- Closes the round opening through which a robot arm's shoulder screws are reached.
- Opening: 65 mm bore with a 0.4 mm lead-in, in a flat face 76 mm across.
- Inside, cables begin about 10 mm below the face.
- It must come off for service without tools for screws, go back many times, and not rattle or fall out when the arm swings at 180°/s.
- No load but its own weight and a hand's touch. Indoors; it keeps dust out.
- 200 a year.

A push-in plug with an O-ring suits this: the ring grips, seals and stops the rattle, and nothing has to bend or wear. The cap is turned from black acetal bar, which needs no paint and slides easily in the bore.

The plug is 64.8 mm across, 0.1 mm clear all round, and 3.2 mm deep, well short of the cables. It is hollow, with a 2.2 mm wall. Its groove is 1.5 mm wide and 0.7 mm deep. With the 0.1 mm gap, the space from groove floor to bore is 0.8 mm, so a 1 mm cord is squeezed by a fifth.

The lid is 75.6 mm across, just inside the 76 mm face, and 2.2 mm thick at its edge. A 0.8 mm chamfer keeps sleeves from catching on it.

A plain lid would give no hold for taking the cap off: it lies flat on the face, and below the chamfer only 1.4 mm of slippery edge is left for the fingers to pull against the ring's grip. So the underside of the lid's rim has a notch, 10 mm wide, 1 mm high and 3 mm deep, for a plastic blade. The blade tilts over the edge of the face and lifts the lid at the notch's inner end, where 1.2 mm of acetal is left above it. The notch ends 1.9 mm short of the bore's lead-in, so the ring still seals. The cap is pushed in with the notch away from the elbow, where the arm leaves room for the blade's handle.

The part in build123d (millimetres):

```python
"""Shoulder cap."""

import math
from collections import namedtuple
from dataclasses import dataclass
from build123d import *

def outline(points):
    """A face from corners (x, y) or (x, y, corner radius)."""
    edges, ends = [], []
    for before, here, after in zip(points[-1:] + points[:-1], points, points[1:] + points[:1]):
        p = Vector(*here[:2])
        if len(here) < 3 or not here[2]:
            ends.append((p, p))
            continue
        a, b = (Vector(*before[:2]) - p).normalized(), (Vector(*after[:2]) - p).normalized()
        half = math.acos(a.dot(b)) / 2
        ends.append((p + a * here[2] / math.tan(half), p + b * here[2] / math.tan(half)))
        edges.append(Edge.make_three_point_arc(ends[-1][0], p + (a + b).normalized() * (here[2] / math.sin(half) - here[2]), ends[-1][1]))
    edges += [Edge.make_line(a[1], b[0]) for a, b in zip(ends, ends[1:] + ends[:1]) if (a[1] - b[0]).length > 1e-6]
    face = Face(Wire.combine(edges)[0])
    return face if face.normal_at().Z > 0 else -face


def chamfered(profile):
    """The corners of a turned profile; (r, z, c) has its corner broken by c."""
    points = []
    for before, here, after in zip(profile[-1:] + profile[:-1], profile, profile[1:] + profile[:1]):
        if len(here) < 3:
            points.append(here)
            continue
        for other in (before, after):
            share = here[2] / math.dist(here[:2], other[:2])
            points.append(tuple(round(h + (o - h) * share, 4) for h, o in zip(here[:2], other[:2])))
    return points


def section_of(profile):
    """A turned profile as a sketch for revolve()."""
    return Plane.XZ * outline(chamfered(profile))


def ring(bore, outside, z0, z1):
    return [(bore / 2, z0), (outside / 2, z0), (outside / 2, z1), (bore / 2, z1)]


Bearing = namedtuple("Bearing", "name bore outside width grams")
B6700, B6703 = Bearing("thin ball bearing 6700-2RS C4 10x15x4", 10, 15, 4, 2), Bearing("thin ball bearing 6703-2RS C4 17x23x4", 17, 23, 4, 4)
Core = namedtuple("Core", "name main small seal key bore power signal poles")  # motor shaft's and cable tube's bearings, seal, key, the tube's bore, its insert's two bores, pole pairs of output and motor
Rear = namedtuple("Rear", "name outside brake brake_length brake_nm screws m leads")  # brake chamber and driver board
ARM_CORE = Core("Arm", B6703, B6700, (20, 26), (2, 8), 8.2, 4.2, 3.3, (25, 34))
MIDDLE_REAR = Rear("Arm", 54, 42, 10, 0.4, 48, 2, 3.5)  # through the gearing, nearly 1.5 times what the level forearm and its load ask
SHOULDER_REAR = Rear("Shoulder", 64, 50, 14, 1.1, 57, 2, 4.5)  # and 1.8 times the level arm and its load


@dataclass(frozen=True)
class Size:
    name: str
    rim: float  # of the output flange, and of the links on both sides
    gear: float  # the reducer's outside
    gear_length: float
    wave: float
    output: float  # the rigid ring
    spigot: float  # on the flange
    fixed_circle: float
    output_circle: float
    m: float  # of the screws and dowels on both circles
    count: int
    stator: float
    stator_bore: float
    stack: float
    winding: float  # at each end of the stack
    plate: float  # thickness of the front plate
    flange: float  # of the housing's flange
    rim_top: float
    spigot_top: float
    core: Core
    rear: Rear
    ratio: int
    motor_nm: float
    volts: int
    dowel_angle: float  # of the output's dowels, clear of its screws
    rated: float  # at the output: the lesser of what motor and reducer give
    peak: float
    seal_rise: float = 3  # the seal's boss reaches so far into the reducer
    cup: bool = False  # the flexspline is a cup and turns the output; otherwise it is a hat, and stands


ELBOW = Size("Elbow", 72, 68, 12, 39, 54, 54, 61, 46, 3, 6, 50, 30, 12, 2, 2.5, 3, 5, 15, ARM_CORE, MIDDLE_REAR, 100, 0.4, 24, 15, 30, 60)
SHOULDER = Size("Shoulder", 82, 78, 14, 48, 64, 64, 71, 56, 3, 6, 60, 36, 16, 2, 2.5, 3, 5, 15, ARM_CORE, SHOULDER_REAR, 100, 0.8, 24, 60, 60, 120)
CAP_PLUG = 3.2
GLAND = (1.5, 0.8)
NOTCH, NOTCH_CORNER = (10, 1, 3), 1.5  # width, height and depth of the blade's notch under the lid's rim, and the radius that its cutter leaves
Limb = namedtuple("Limb", "driver carries plane face length rows")  # a disc on a bend joint, and a tube that holds the next roll joint
UPPER = Limb(SHOULDER, ELBOW, 10, 48, 217, [(2, 16.5, 46.5, 38.5, 5), (26, 16.5, 46.5, 35.5, 3.6), (44, 15.5, 46, 31.5, 2.6), (68, -8, 43, 33, 2.2), (96, -36, 36, 36, 2), (217, -36, 36, 36, 2)])


def cap_bore(link):
    return link.driver.output_circle + 9


def cap_edge(link):
    """The lid's radius."""
    return link.driver.rim / 2 - 3.2


def cap_profile(link):
    """The black cap on a bend joint."""
    plug, edge = cap_bore(link) / 2 - 0.1, cap_edge(link)
    return [(0, 0.3), (plug - 2.2, 0.3), (plug - 2.2, -CAP_PLUG), (plug, -CAP_PLUG, 0.2), (plug, 0), (edge, 0), (edge, 2.2, 0.8), (0, 2.2)]


link = UPPER

width, depth = GLAND
with BuildPart() as cap:
    revolve(section_of(cap_profile(link)), Axis.Z)
    revolve(section_of(ring(cap_bore(link) - 2 * depth, cap_bore(link) + 1, -(CAP_PLUG + width) / 2, (width - CAP_PLUG) / 2)), Axis.Z, mode=Mode.SUBTRACT)
    # the notch lies on -x, away from the elbow
    wide, high, deep = NOTCH
    outer, inner = -link.driver.rim / 2, deep - cap_edge(link)
    extrude(outline([(outer, -wide / 2), (inner, -wide / 2, NOTCH_CORNER), (inner, wide / 2, NOTCH_CORNER), (outer, wide / 2)]), high, dir=(0, 0, 1), mode=Mode.SUBTRACT)

result = cap.part
```
